Inside a hopping ball a crosshead shoots up on two springs, and this guard keeps fingers out of its path while visitors watch. Datum: the ball's centre, z up. The crosshead is 61 x 15 mm with round ends, long side in x, and its top reaches z = 92.5. The springs, 15 mm across, stand at x = ±23. The guard stands on a plate whose top is at z = 8 and whose ends are at x = ±40, with an M3 thread at x = ±36.5. Screw heads on a circuit board beside it reach z = 25.3 and lie partly underneath. Everything must stay inside radius 102.5, as the works turn within the shell. At x = 9 an M4 stud must pass from above to let the springs down. Two leads, bundles of thin wires up to 3 mm thick, go round the ends at z = 48 and need holding. Five a year.

It must be clear, thin and closely shaped, and five a year pay for no mould, so I print it in clear resin, standing on its feet.

The body is a long round-ended tube with 1.2 mm walls, 0.8 mm clear of the crosshead all round. Its top is part of a sphere of radius 101.5, which leaves 1 mm to the limit; inside, the crosshead's highest edge at radius 97.4 clears the roof at 100.3.

The skirt ends at z = 26.5, just over the board's screws, so the lowest coils stay uncovered at the sides. Only the two ends come down to the plate, as legs 15 mm wide with feet 3 mm thick, each held by one screw. An 8 mm hole in the roof at x = 9 passes the stud and is too small for a finger. Four eyes at z = 48 hold the leads, which are pressed in wire by wire through 1.4 mm slits.

The part in OpenSCAD (millimetres):

```openscad
/* Hood. Shuts in the crosshead's whole way, and the springs but for their lowest coils. Two leads go round its ends in slit eyes, clear of the let-down stud; z = 0 is the ball's centre. */

$fn = 96;
eps = 0.01;

BALL_R = 110;
M3_CLEAR = 3.4;
BRIDGE_X = 40;
BRIDGE_T = 8;
LET_DOWN_X = 9;
ROD_X = 23;
SWEEP_R = 101.5;  // the roof's outside, 1 mm within the limit of 102.5
HOOD_T = 1.2;
HOOD_PLAY = 0.8;
HOOD_SKIRT = 26.5;  // the skirt ends over the board's screws
HOOD_HOLE = 8;
HOOD_LEG_X = 28;
HOOD_LEG_W = 15;
HOOD_LEG_TOP = 30;
HOOD_FOOT_T = 3;
HOOD_SCREW_X = 36.5;
HOOD_EYE_BORE = 3.4;
HOOD_EYE_L = 3;
HOOD_EYE_SLIT = 1.4;
HOOD_EYE_Z = 48;
HOOD_EYE_ANGLE = 45;
CROSSHEAD_W = 15;
HOOD_R = CROSSHEAD_W / 2 + HOOD_PLAY + HOOD_T;
HOOD_EYE_R = HOOD_R + HOOD_EYE_BORE / 2;

module slot(r) {
    hull()
        for (x = [-ROD_X, ROD_X])
            translate([x, 0]) circle(r);
}

// The middle of a ball's upper half, wide enough for the whole roof.
module dome(r) {
    edge = 65;
    rotate_extrude($fn = 180)
        polygon(concat(
            [[0, 0], [r * cos(edge), 0]],
            [for (a = [edge:90]) r * [cos(a), sin(a)]]
        ));
}

// A slot-shaped block from the height bottom up to a round roof.
module block(r, roof_r, bottom = 0) {
    intersection() {
        translate([0, 0, bottom]) linear_extrude(SWEEP_R) slot(r);
        dome(roof_r);
    }
}

module way() {
    block(HOOD_R - HOOD_T, SWEEP_R - HOOD_T);
}

module leg() {
    back = ROD_X + HOOD_R + HOOD_T / 2;
    sole = BRIDGE_T + HOOD_FOOT_T;
    rotate([90, 0, 0])
        linear_extrude(HOOD_LEG_W, center = true)
            polygon([
                [HOOD_LEG_X, BRIDGE_T], [BRIDGE_X, BRIDGE_T], [BRIDGE_X, sole],
                [back, sole], [back, HOOD_LEG_TOP], [HOOD_LEG_X, HOOD_LEG_TOP]
            ]);
}

// An eye: x points outward, z along the lead.
module eye() {
    difference() {
        cylinder(r = HOOD_EYE_BORE / 2 + HOOD_T, h = HOOD_EYE_L, center = true);
        cylinder(r = HOOD_EYE_BORE / 2 - 0.1, h = HOOD_EYE_L + 2 * eps, center = true);
        translate([0, -HOOD_EYE_SLIT / 2, -HOOD_EYE_L / 2 - eps])
            cube([HOOD_EYE_BORE, HOOD_EYE_SLIT, HOOD_EYE_L + 2 * eps]);
    }
}

// The two eyes at one end of the hood.
module hood_eyes() {
    translate([ROD_X, 0, HOOD_EYE_Z])
        for (angle = [-HOOD_EYE_ANGLE, HOOD_EYE_ANGLE])
            rotate(angle)
                translate([HOOD_EYE_R, 0, 0])
                    rotate([90, 0, 0]) eye();
}

module hood() {
    difference() {
        union() {
            block(HOOD_R, SWEEP_R, HOOD_SKIRT);
            for (turn = [0, 180])
                rotate(turn) {
                    leg();
                    hood_eyes();
                }
        }
        way();
        translate([LET_DOWN_X, 0, 0]) cylinder(d = HOOD_HOLE, h = BALL_R);
        for (x = [-HOOD_SCREW_X, HOOD_SCREW_X])
            translate([x, 0, 0]) cylinder(d = M3_CLEAR, h = HOOD_LEG_TOP);
    }
}

hood();
```
